Datum: shoulder axis, which runs sideways; x from the toy's middle plane, in mm.

- The body-side half of a toy robot's left arm, with half a fist and pistol; the muzzle lies 72 forward and 83 down. It joins the arm to the body.
- Body wall: x = 37.2 to 40.5, with a 14.24 bore that closes round the arm in two halves. In the rear half a rubber pad, 4 high and 3 wide, presses forward on the arm with 4 N, so that it stays where it is set. Inside, 9 round the axis is free, and 16.7 under the stops.
- Stops inside the wall start 8.9 from the axis: one behind, 4 above it, for the hanging arm; one in front, 1 above it, after 150° of lift.
- Outer half: meets it on a plane through x = 51 at the axis, leaning 3.5° outward toward the hand. Spigots 3.8 across, 1.5 long, with 2.3 × 8 screws, at (forward, down) (1.5, 20), (14.5, 50), (32, 66). Its upper arm is hollow to 4.2 beyond that plane.
- Load: 67 N on the fist, 29 forward and 62 down, outward or backward.
- 100,000 a year.

A pull of 67 N at 68 mm is 4.6 N m, and all of it passes through the hole in the body. The stub is therefore moulded in one with this half and fills the bore at 14 mm. Its 8.4 mm core hole, slightly wider toward the arm, avoids a thick lump and leaves 232 mm³ of section modulus: 20 MPa, about half of what ABS stands.

A 17.4 mm flange behind the wall keeps the arm in. From it a lug reaches out to 16 mm and meets the two stops. The pad can push the stub 0.12 mm forward in its bore, and a flange of 17.8 mm, which clears the lower edge of the front stop by only 0.06 mm, would rub there. At 17.4 mm it clears that edge by 0.26 mm, and still by 0.14 mm when the stub is pushed forward.

Flange and lug are undercuts, so the mould needs two slides. The stub's axis also leans 3.5° to the mould's pull, so both taper by 4° to come free.

The shell is 1.3 mm thick, but 3 mm at the shoulder, where an outward pull bends it, and 2.6 mm at the muzzle, which lands first in a fall. Two 1.2 mm ribs in the upper arm carry the pull toward the stub.

The model, in FreeCAD:

```python
"""Left inner arm, drawn as the right one and mirrored at the end.

Origin: on the shoulder axis, in the seam with the outer half (x = 51 in the toy). The seam is the plane z = 0.
In the result x runs backward, y up along the seam and z outward; in the right arm x (or u) runs forward.
"""

import math
import FreeCAD as App
import Part
from FreeCAD import Vector

SKIN = 1.3
ENGRAVED = 0.35  # depth of seams and notches
EDGE = 0.8  # width of a block's bevels unless told
DRAFT, PIN_DRAFT = 1.0, 0.6
LEAN = math.tan(math.radians(PIN_DRAFT))
FRONT, REAR = -1, 1  # the way along y that a half shell faces
INNER = -1  # the way along z that the inner half faces
CLEAR_D = 2.6
WELL_D = 4.9
SLEEVE_D = 7.4
SPIGOT_D = 3.8
SPIGOT_H = 1.5
SEAT_H = 3
LEAD = 0.3  # chamfer that leads one piece into another
PAD_X = 40.5
STUD_D = 2.6
ARM_X, ARM_SPLAY, ARM_RANGE = 51, 3.5, 150
DRUM_R, ARM_INNER = 14.3, 9.4
STUB_R, STUB_BORE, STUB_COLLAR_R, STUB_TAPER = 7, 8.4, 9.5, 4
STUB_FLANGE_R = 8.7  # clears the front stop's lower edge, 8.96 from the axis, even when the pad pushes the stub 0.12 forward
STUB_FLANGE_X = (34.3, 37.05)
SHOULDER_WALL, MUZZLE_WALL = 3, 2.6  # where a hand pulls an arm sideways or a fall hits the pistol
ARM_LUG_R, ARM_LUG_X, ARM_STOP_Z = 16, 36.9, {REAR: 4, FRONT: 1}  # the stops lie this far over the shoulder axis
ARM_WEBS, ARM_WEB_T, ARM_WEB_LINE = (-5.3, 7.5), 1.2, [(8, 0), (2, 3.4), (-26, 3.4), (-40, 0)]  # two ribs lead that pull from the screws to the stub: u; (v, h)
UPPER_ARM = [(9, 8), (13.5, -3), (14.5, -30), (9, -42), (-5, -47), (-11.5, -35), (-12.5, -12), (-11, 4)]
ELBOW_PAD, ELBOW_PAD_H = [(-13, -30), (-13, -37), (-7.5, -45.5), (1, -42), (1, -30)], 5.8
BACK_RIBS, BACK_RIB_H = [[(-13.3, -15), (-12.7, -28), (-10, -28), (-10, -15)], [(-13.8, -31), (-13.8, -37.3), (-8.7, -45.2), (-7, -41), (-10, -31)]], 2.4
ELBOW, FOREARM_ANGLE = (2.5, -33.5), -50
MUZZLE, GUN_ANGLE = (72, -83.5), -43
FOREARM = dict(across=-1, rows=[(5, -8), (11.8, -1), (12.4, 16), (11.2, 36.6)], sunk=4.5)
FIST = dict(across=-13.5, rows=[(7, -56.5), (12.3, -47), (12.3, -37), (6, -30)], sunk=6.5)
FINGER_GAPS = (-9, -14, -19)
PISTOL_STUD, GUARD_STUD = (-27, -7.8), (17.5, 14.9)
FOREARM_BLOCKS = {
    "guard": [(2, 33, 3, 14.5, 0), (3, 32.6, 4, 14, 4), (5, 32.2, 5, 11, 7.8)],
    "cuff": [(31, 37.5, -14.5, 12.5, 0), (31.3, 37.2, -12.5, 10.8, 5.5), (31.6, 36.9, -7, 5, 9)],
}
GUN_BLOCKS = {
    "butt": [(-44, -34.5, -30, -15, 0), (-43.6, -34.9, -29.5, -15.5, 3.4)],
    "slide": [(-50, -31, -5, 7.4, 0), (-48, -31.3, -4.7, 6.9, 4.5)],
    "frame": [(-38, -20, -11, 3, 0), (-37.5, -22, -10.3, 2.5, 4.1)],
    "barrel": [(-38, 0, -8.3, 6.4, 0), (-37.7, -0.3, -7.6, 5.8, 3.6)],
}
FLUTES = [(-23, -2, -5.8, -2.8), (-30, -2, -0.6, 2.2)]
NOTCHES, NOTCH_PITCH = 8, 3.4
ARM_SCREWS = [(1.5, -20), (14.5, -50), (32, -66)]


def polar(centre, distance, angle):
    return (centre[0] + distance * math.cos(math.radians(angle)), centre[1] + distance * math.sin(math.radians(angle)))


def unit(v):
    return v * (1 / v.Length)


def hull(points):
    """The faces of the convex hull of some points: normal, area and edges as pairs of indices."""
    faces = []
    for i, a in enumerate(points):
        for j, b in enumerate(points[:i]):
            for c in points[:j]:
                across = (b - a).cross(c - a)
                if across.Length < 1e-6:
                    continue
                for normal in (unit(across), unit(across) * -1):
                    if any(normal.dot(p - a) > 1e-6 for p in points) or any((normal - f[0]).Length < 1e-6 for f in faces):
                        continue
                    ring = [k for k, p in enumerate(points) if abs(normal.dot(p - a)) < 1e-6]
                    middle = sum((points[k] for k in ring), Vector()) * (1 / len(ring))
                    x = unit(b - a)
                    y = normal.cross(x)
                    ring.sort(key=lambda k: math.atan2((points[k] - middle).dot(y), (points[k] - middle).dot(x)))
                    pairs = list(zip(ring, ring[1:] + ring[:1]))
                    area = sum(normal.dot(points[p].cross(points[q])) for p, q in pairs) / 2
                    faces.append((normal, area, [(min(pair), max(pair)) for pair in pairs]))
    return faces


def facets(corners, pull, root):
    """Planes (normal, distance) of a block whose facets join the corners, and whose sides run back with draft to its root."""
    rise = math.sin(math.radians(DRAFT))
    middle = sum(corners, Vector()) * (1 / len(corners))
    points = corners + [middle + pull * (root - 5 - middle.dot(pull))]
    faces = sorted(hull(points), key=lambda f: -f[1])
    seen = [f for f in faces if f[0].dot(pull) > 0.6 * rise]
    normals = [f[0] for f in seen]
    rim = [e for f in seen for e in f[2]]
    edges = [(points[p], points[q]) for p, q in rim if rim.count((p, q)) == 1]
    for start, end in sorted(edges, key=lambda e: -(e[1] - e[0]).Length):
        direction = unit(end - start)
        across = pull - direction * direction.dot(pull)
        if across.Length > 4 * rise:
            lean, out = rise / across.Length, unit(direction.cross(pull))
            out = out * math.copysign(1, out.dot(start - middle))
            normals.append(unit(across) * lean + out * math.sqrt(1 - lean * lean))
    kept = []
    for n in normals:
        twin = Vector(-n.x, n.y, n.z)
        if all(n.getAngle(k) > math.radians(5) or (k - twin).Length < 1e-6 < (k - n).Length for k in kept):
            kept.append(n)
    return [(n, max(n.dot(c) for c in corners)) for n in kept]


def trimmed(planes):
    """The corners of each plane, as the others trim it."""
    out = []
    for normal, distance in planes:
        x = unit(normal.cross(Vector(0.3, 0.5, 0.8)))
        y = normal.cross(x)
        ring = [normal * distance + x * u + y * v for u in (-500, 500) for v in (u, -u)]
        for n, d in planes:
            if n is not normal:
                ends, ring = [(p, n.dot(p) - d) for p in ring], []
                for (p, s), (q, t) in zip(ends, ends[1:] + ends[:1]):
                    if s <= 0:
                        ring.append(p)
                    if s * t < 0:
                        ring.append(p + (q - p) * (s / (s - t)))
        out.append([p for p, q in zip(ring, ring[1:] + ring[:1]) if (p - q).Length > 1e-6])
    return out


def block(corners, pull, root, wall=0, edge=EDGE):
    """A faceted block with bevelled edges, drawn along pull from the level root; with wall, the room inside it."""
    pull = Vector(*pull)
    planes = [(n, d - wall) for n, d in facets([Vector(*c) for c in corners], pull, root)] + [(pull * -1, -root)]
    if edge and not wall:
        sides = list(zip(planes[:-1], trimmed(planes)))
        for i, ((n, _), one) in enumerate(sides):
            for (m, _), other in sides[:i]:
                shared = [p for p in one if any((p - q).Length < 1e-5 for q in other)]
                angle = math.degrees(n.getAngle(m))
                if len(shared) == 2 and angle > 24 and (shared[0] - shared[1]).Length > 2 * edge:
                    bevel = unit(n + m)
                    planes.append((bevel, bevel.dot(shared[0]) - edge / 2 * math.tan(math.radians(min(angle, 100) / 2))))
    faces = [Part.Face(Part.makePolygon(ring + ring[:1])) for ring in trimmed(planes) if len(ring) > 2]
    return Part.makeSolid(Part.makeShell(faces))


def winding(points):
    """1 for a polygon that runs anticlockwise, else -1."""
    return int(math.copysign(1, sum(p[0] * q[1] - p[1] * q[0] for p, q in zip(points, points[1:] + points[:1]))))


def inset(points, by):
    """A polygon with every side moved inward."""
    turn, out = winding(points), []
    for a, b, c in zip(points[-1:] + points[:-1], points, points[1:] + points[:1]):
        n, m = (unit(Vector(p[1] - q[1], q[0] - p[0], 0)) * turn for p, q in ((a, b), (b, c)))
        move = (n + m) * (by / (1 + n.dot(m)))
        out.append((b[0] + move.x, b[1] + move.y))
    return out


def upright(points, z0, z1, taper):
    """A polygon that stands on z0 and thins toward z1."""
    ends = (points, z0), (inset(points, abs(z1 - z0) * math.tan(math.radians(taper))), z1)
    wires = [Part.makePolygon([Vector(x, y, z) for x, y in ring + ring[:1]]) for ring, z in ends]
    return Part.makeLoft(wires, True, True)


def turned(profile, at=(0, 0, 0), axis=(0, 0, 1), start=None):
    """A profile of (radius, height) turned about an axis, starting toward start. A third number rounds a corner."""
    at, axis = Vector(*at), Vector(*axis)
    start = unit(Vector(*start) if start else axis.cross(Vector(0.3, 0.5, 0.8)))
    corners = [at + start * p[0] + axis * p[1] for p in profile]
    edges, last = [], corners[-1]
    for p, a, b, c in zip(profile, corners[-1:] + corners[:-1], corners, corners[1:] + corners[:1]):
        if len(p) == 2:
            edges.append(Part.LineSegment(last, b).toShape())
            last = b
        else:
            back, ahead, radius = unit(a - b), unit(c - b), p[2]
            half = back.getAngle(ahead) / 2
            reach = radius / math.tan(half)
            first, middle = b + back * reach, b + unit(back + ahead) * (radius / math.sin(half) - radius)
            edges.append(Part.LineSegment(last, first).toShape())
            last = b + ahead * reach
            edges.append(Part.Arc(first, middle, last).toShape())
    return Part.Face(Part.Wire(edges)).revolve(at, axis, 360)


def post(d, at, axis, length, lean=LEAN):
    """A round post or hole that is d across at its tip and widens along the axis."""
    return turned([(0, 0), (d / 2, 0), (d / 2 + length * lean, length), (0, length)], at, axis)


def rectangle(u0, u1, v0, v1):
    return [(u0, v0), (u1, v0), (u1, v1), (u0, v1)]


def sleeve(at, axis):
    return post(SLEEVE_D, Vector(*at) - Vector(*axis) * 2, axis, 47)


def well(at, axis, length):
    """Through a sleeve: the socket for the spigot, the screw's hole and the well for its head."""
    socket, hole, head = SPIGOT_D / 2 + 0.1, CLEAR_D / 2, WELL_D / 2
    return turned([(0, -3), (socket + LEAD, -3), (socket + LEAD, 0), (socket, LEAD), (socket, SPIGOT_H), (hole, SPIGOT_H), (hole, SEAT_H), (head, SEAT_H),
                   (head + length * LEAN, length), (0, length)], at, axis)


def along(origin, angle, points):
    """Points (along, across, ...) of a slanted limb, as (u, v, ...) of the arm."""
    return [(*polar(polar(origin, p[0], angle), p[1], angle + 90), *p[2:]) for p in points]


def limb(origin, angle, sizes, wall=0):
    """Half a round limb that lies along a slanted line."""
    sunk = sizes["sunk"]
    rows = [(math.hypot(half, sunk), place) for half, place in sizes["rows"]]
    side = inset([(0, rows[0][1] - 0.6), *rows, (0, rows[-1][1] + 0.6), *((-r, h) for r, h in reversed(rows))], wall)[:len(rows) + 2]
    at = (*along(origin, angle, [(0, sizes["across"])])[0], -INNER * sunk)
    return turned([(0, side[0][1]), *((r, h, 4.5 - wall) for r, h in side[1:-1]), (0, side[-1][1])], at, (*polar((0, 0), 1, angle), 0), (0, 0, -INNER))


def shoulder_drum(wall=0):
    root = -3 - wall
    return turned([(0, root), (DRUM_R - wall + 0.1, root), (DRUM_R - wall - 0.1, 2.8 - wall / 2),
                   (DRUM_R - 2.3 - wall, ARM_INNER - 0.4 - wall), (0, ARM_INNER - 0.3 - wall)], axis=(0, 0, INNER))


def arm_form(wall=0):
    """The inner half of the right arm as a solid; with wall, the room in it."""
    blocks = [[(u, v, 0) for u, v in UPPER_ARM] + [(u, v, INNER * ARM_INNER) for u, v in inset(UPPER_ARM, 2.2)]]
    blocks.append([(u, v, 0) for u, v in ELBOW_PAD] + [(u, v, INNER * ELBOW_PAD_H) for u, v in inset(ELBOW_PAD, 1)])
    for origin, angle, table in ((ELBOW, FOREARM_ANGLE, FOREARM_BLOCKS), (MUZZLE, GUN_ANGLE, GUN_BLOCKS)):
        blocks += [along(origin, angle, [(a, b, INNER * h) for *sides, h in rows for a, b in rectangle(*sides)]) for rows in table.values()]
    rounds = [shoulder_drum(wall), limb(ELBOW, FOREARM_ANGLE, FOREARM, wall), limb(MUZZLE, GUN_ANGLE, FIST, wall)]
    solids = [block(corners, (0, 0, INNER), -2.5 - wall, wall) for corners in blocks] + rounds
    return solids[0].multiFuse(solids[1:]).removeSplitter()


def strip(sides, h0, h1, taper):
    """A bar along or across the pistol, between two heights over the seam."""
    return upright(along(MUZZLE, GUN_ANGLE, rectangle(*sides)), INNER * h0, INNER * h1, taper)


def arm_shell(relief, inside, added, holes):
    """A hollow half of the right arm. It has ribs on its back, studs, fingers, and the pistol's flutes, notches and muzzle."""
    top, side = GUN_BLOCKS["barrel"][0][3], GUN_BLOCKS["barrel"][1][4]
    notches = [strip((-4.4 - k * NOTCH_PITCH, -3 - k * NOTCH_PITCH, top - ENGRAVED, top + 2), -1, 5, -7) for k in range(NOTCHES)]
    muzzle = turned([(0, -1), (2.3, -1), (2.2, 3.2), (0, 3.3)], (*along(MUZZLE, GUN_ANGLE, [(0, 1.5)])[0], -INNER * 0.2),
                    (*polar((0, 0), 1, GUN_ANGLE), 0), (0, 0, -INNER))
    fist = limb(MUZZLE, GUN_ANGLE, FIST, ENGRAVED)
    fingers = [strip((-43, -32, b - 0.5, b + 0.5), 4.8, 12, -4).cut(fist) for b in FINGER_GAPS]
    flutes = [strip(sides, side - 0.3, side + 0.8, 30) for sides in FLUTES]
    ribs = [upright(points, -INNER, INNER * BACK_RIB_H, 3) for points in BACK_RIBS]
    studs = [post(STUD_D, (*along(MUZZLE, GUN_ANGLE, [PISTOL_STUD])[0], INNER * (GUN_BLOCKS["frame"][1][4] + 0.7)), (0, 0, -INNER), 1.2, 0.3),
             post(STUD_D, (*along(ELBOW, FOREARM_ANGLE, [GUARD_STUD])[0], -INNER * 0.2), (*polar((0, 0), 1, FOREARM_ANGLE - 90), 0), 1.2, 0.3)]
    room = arm_form(SKIN).cut([strip((-MUZZLE_WALL, 1, -10, 8), -1, 5, -DRAFT), *inside])
    beyond = Part.makeBox(150, 150, 40, Vector(-40, -110, 0))
    shell = arm_form().multiFuse([muzzle, *flutes, *ribs, *studs, *relief]).removeSplitter()
    shell = shell.cut([*notches, *fingers, room, beyond])
    shell = shell.multiFuse(added).removeSplitter()
    return shell.cut(holes).removeSplitter()


def shoulder_stub():
    """The flanged stub that the body halves trap, with the lug that runs between their stops. Both taper, to leave the mould aslant."""
    (x0, x1), r, collar = STUB_FLANGE_X, STUB_FLANGE_R, STUB_COLLAR_R
    slope = math.tan(math.radians(STUB_TAPER))
    rim = r - (x1 - x0) * slope
    stub = turned([(0, x0), (rim, x0), (r, x1 - 0.05), (STUB_R, x1, 2 * LEAD), (STUB_R, PAD_X + 0.1, 2 * LEAD),
                   (collar, PAD_X + 0.15), (collar + 0.2, PAD_X + 3), (0, PAD_X + 3)], start=(1, 0, 0))
    flanks = [polar(polar((0, 0), reach, angle), ARM_STOP_Z[way], angle - way * 90)
              for angle, way, reaches in ((180, REAR, (4, 20)), (360 - ARM_RANGE, FRONT, (20, 4))) for reach in reaches]
    height = ARM_LUG_X - x0
    disc = Part.makeCone(ARM_LUG_R - height * slope, ARM_LUG_R, height, Vector(0, 0, x0))
    lug = disc.common(upright(flanks, ARM_LUG_X, x0, STUB_TAPER))
    stub = stub.fuse(lug).removeSplitter()
    # from the middle of the body to the splayed arm
    stub.translate(Vector(0, 0, -ARM_X))
    stub.rotate(Vector(0, 0, 0), Vector(1, 0, 0), ARM_SPLAY)
    return stub


def stub_bore():
    return post(STUB_BORE, (0, 0.8, STUB_FLANGE_X[0] - ARM_X - 1), (0, 0, 1), 12)


def arm_webs():
    """They stand on the inner wall, and reach across the seam into the outer half."""
    (top, _), (foot, _) = ARM_WEB_LINE[0], ARM_WEB_LINE[-1]
    line = [*ARM_WEB_LINE, (foot, -ARM_INNER), (top, -ARM_INNER), ARM_WEB_LINE[0]]
    side = Part.Face(Part.makePolygon([Vector(-20, v, h) for v, h in line])).extrude(Vector(40, 0, 0))
    walls = [upright(rectangle(u - ARM_WEB_T / 2, u + ARM_WEB_T / 2, foot, top), 4, -ARM_INNER, -PIN_DRAFT) for u in ARM_WEBS]
    outside = Part.makeBox(40, 70, 20, Vector(-20, -50, -20)).cut(arm_form(SKIN / 2))
    return [side.common(wall).cut(outside) for wall in walls]


def make_right_inner_arm():
    inward = (0, 0, INNER)
    tooth = block([(r, b, h) for r, h in ((DRUM_R - 0.3, -5.4), (DRUM_R - 2.4, -6)) for b in (-1, 1)], inward, 2, edge=0)
    teeth = [tooth.rotated(Vector(0, 0, 0), Vector(0, 0, 1), a) for a in range(0, 181, 20)]
    root = post(2 * DRUM_R - 6, (0, 0, SHOULDER_WALL + 0.3 - ARM_INNER), inward, 3, 2)
    return arm_shell(relief=teeth, inside=[root, *(sleeve((u, v, 0), inward) for u, v in ARM_SCREWS)], added=[shoulder_stub(), *arm_webs()],
                     holes=[stub_bore(), *(well((u, v, 0), inward, 12) for u, v in ARM_SCREWS)])


result = make_right_inner_arm().mirror(Vector(0, 0, 0), Vector(1, 0, 0))
Part.show(result)
```
